- Keeps the heat of a diesel engine off the electronic controller of a mower, under a closed hood.
- Datum: the middle of the controller's underside. The box is 142 mm deep, its lid 160 mm deep and 43 mm up, and its sockets reach 57 mm up.
- Four M6 screws hold the box down on a steel tray, at ±133 mm across and ±48 mm fore and aft.
- The exhaust manifold starts 119 mm behind the datum and reaches from 21 to 71 mm up.
- The water-cooled cylinder head starts 94 mm behind and reaches from 34 to 114 mm up, and the engine rocks by 4 mm.
- No load but vibration.
- Needed: 200 a year.

Most of the heat comes as radiation, so a thin bright sheet in the line of sight does more than thick insulation. Stainless steel 304 stays bright in the heat without a coating, and paint would spoil it. One millimetre is enough, as it carries nothing.

The sheet is laser-cut and bent once into an L. The flat leg lies under the controller and shares its four screws, so the shield needs no fixings of its own. The upright leg stands 83 mm behind the datum. That leaves 12 mm of air to the box and 3 to its lid, and 10 to the cylinder head, which is more than the engine rocks.

It rises 85 mm. Seen from the side, the line from any point of the lid or the sockets to the manifold's top then still meets the sheet. The cylinder head stands higher, and from the front of the lid its top 26 mm shows over the sheet, but water cools it, so it radiates far less than the manifold. At 310 mm it is wider than the screw pattern by 22 at each end, and its upper corners are rounded.

The part in CadQuery (millimetres):

```python
"""Controller shield. Lies under the controller, whose screws hold it, and stands up behind it with air on both sides."""

import cadquery as cq

CLEAR = {3: 3.4, 4: 4.5, 5: 5.5, 6: 6.6, 8: 9, 10: 11, 12: 13, 16: 17, 20: 21}
SCREEN_Y, SCREEN_H = 83, 85  # a bright sheet screens the controller from the exhaust manifold and the lower part of the cylinder head
CASE_BOLTS = [(x, y) for x in (-133, 133) for y in (-48, 48)]
SHIELD_T = 1

inner = 1.25 * SHIELD_T  # bend radii
outer = inner + SHIELD_T

shield = (
    cq.Workplane("YZ")
    .moveTo(-62, -SHIELD_T)
    .lineTo(SCREEN_Y - inner, -SHIELD_T)
    .tangentArcPoint((outer, outer))
    .lineTo(SCREEN_Y + SHIELD_T, SCREEN_H)
    .lineTo(SCREEN_Y, SCREEN_H)
    .lineTo(SCREEN_Y, inner)
    .tangentArcPoint((-inner, -inner))
    .lineTo(-62, 0)
    .close()
    .extrude(CASE_BOLTS[-1][0] + 22, both=True)
    .faces(">Z")
    .edges("|Y")
    .fillet(12)
)
bores = cq.Workplane("XY").pushPoints(CASE_BOLTS).circle(CLEAR[6] / 2).extrude(-SHIELD_T)

result = shield.cut(bores)
```
